This conductor takes the current from the lower terminal of a breaker pole to its trip coil. X is measured forward from the rail face, Y up from the bottom of the case.

The terminal: a steel clamp frame, 9 mm wide inside, surrounds the bar from Y 4.7 to 13.7. The wire is pressed on the bar's front at X 16.0 with about 2500 N. A comb pin, 1.5 mm thick, slips in behind, between the bar and the frame's web, whose face stands at X 12.7. Give it at least 1.6 mm. Nothing may come below Y 3.7.

The coil: its lead, 1 mm round and 4.8 mm long, lies across the bar, centred at X 29.5, Y 26, and is welded on. The case can hold the bar between the two places, and should take the screwdriver's push there. Rated 5 A, with brief fault currents of thousands of amps.

The bar has to be a clamping anvil at one end and a weld land at the other, so I make it from one copper strip, 8 x 1.5 mm, in a progressive die. Three straight lengths with two right-angle bends of 1.2 mm inside radius do the whole job.

The first length stands at X 14.5 to 16.0. That puts the wire's face where it is asked and leaves 1.8 mm behind for the comb pin. At 8 mm wide it passes the frame with 0.5 mm on each side.

The strip then runs 13 mm forward at Y 16.75, above the clamp. This foot gives the case a broad flat to hold against push and pull. The last length rises with its face at X 29.0, exactly under the coil's lead, and ends at Y 29, 3 mm above the weld.

Twelve mm² is far more than 5 A needs, but it stays stiff and takes the fault current. Tin keeps the terminal from tarnishing.

CAD program (FreeCAD, mm):

```python
"""Lower bar. The origin is the middle of its lower end, which stands at X 15.25, Y 3.7 in the case."""

import math

import FreeCAD as App
import Part
from FreeCAD import Vector

bar_x, bar_t, bar_w, bar_end, bar_foot = 15.25, 1.5, 8, 3.7, 16.75
lower_bar_path = [(bar_x, bar_end), (bar_x, bar_foot), (28.25, bar_foot), (28.25, 29)]
bend_r = 0.8
t = bar_t
width = bar_w
r = bend_r

# Centre line, drawn on one edge of the strip, half a width from the origin
path = [Vector(x - bar_x, y - bar_end, -width / 2) for x, y in lower_bar_path]
start, foot, step, end = path

# Bend centres and radii
radius = (r + 0.5) * t
inner = radius - t / 2
outer = radius + t / 2
c1 = foot + Vector(radius, -radius, 0)
c2 = step + Vector(-radius, radius, 0)
half = Vector(t / 2, 0, 0)
diagonal = Vector(-math.sqrt(0.5), math.sqrt(0.5), 0)


def line(a, b):
    return Part.LineSegment(a, b).toShape()


def arc(a, mid, b):
    return Part.Arc(a, mid, b).toShape()


# Both sides of the strip, each from the start to the end of the path
left = [
    start - half,
    c1 + Vector(-outer, 0, 0),
    c1 + Vector(0, outer, 0),
    c2 + Vector(0, -inner, 0),
    c2 + Vector(inner, 0, 0),
    end - half,
]
right = [
    start + half,
    c1 + Vector(-inner, 0, 0),
    c1 + Vector(0, inner, 0),
    c2 + Vector(0, -outer, 0),
    c2 + Vector(outer, 0, 0),
    end + half,
]

profile = Part.Wire([
    line(left[0], left[1]),
    arc(left[1], c1 + diagonal * outer, left[2]),
    line(left[2], left[3]),
    arc(left[3], c2 - diagonal * inner, left[4]),
    line(left[4], left[5]),
    line(left[5], right[5]),
    line(right[5], right[4]),
    arc(right[4], c2 - diagonal * outer, right[3]),
    line(right[3], right[2]),
    arc(right[2], c1 + diagonal * inner, right[1]),
    line(right[1], right[0]),
    line(right[0], left[0]),
])

result = Part.Face(profile).extrude(Vector(0, 0, width))
Part.show(result)
```
